- Holds a stack of electrode plates and spacers together on a ceramic rod in a plasma furnace.
- Rod: alumina, M6 x 1, standing out 9.6 mm from the outer graphite plate. Two of these nuts go on each end and must lock each other.
- The plate's hole is 6.2 mm, with its centre 8 mm from the plate's edge.
- Clamp load 250 N, from a torque of 0.3 N m. The rod's thread is brittle.
- Tightened by hand with thin spanners, jaws 2 mm thick.
- 20 to 480 °C, 2 mbar, silane and ammonia plasma, hydrofluoric acid cleaning; no metal.
- 28,000 a year.

With metal ruled out, graphite is the material: it stands the heat and the acid, and it is softer than the alumina thread it runs on.

Two nuts have to share 9.6 mm of rod, so each is 4.5 mm high. That still gives a 2 mm spanner a full grip on one nut without touching the other. The thread's shear area is about π x 6 x 4.5 = 85 mm², so 250 N makes 3 MPa.

The hexagon is 14 mm across flats, larger than a steel M6 nut. It leaves 4 mm of wall round the thread and spreads the load over about 127 mm² of plate, or 2 MPa. The corners are chamfered 1 mm at both ends, so either face can bear and no sharp tip is left to chip.

The flats are milled first; then the nut is faced, drilled and tapped.

CAD program (CadQuery, mm):

```python
"""Tie nut."""

from math import cos, radians
import cadquery as cq

TIE_D = 6
NUT_AF = 14
NUT_CHAMFER = 1
TIE_NUT_H = 4.5
NUT_CORNER = NUT_AF / 2 / cos(radians(30))
d = TIE_D
height = TIE_NUT_H

hexagon = cq.Workplane("XY").polygon(6, 2 * NUT_CORNER).extrude(height)

result = (
    cq.Workplane("XY")
    .cylinder(height, NUT_CORNER, centered=(True, True, False))
    .edges("%CIRCLE")
    .chamfer(NUT_CHAMFER)
    .intersect(hexagon)
    .faces(">Z")
    .workplane()
    .hole(d)
)
```
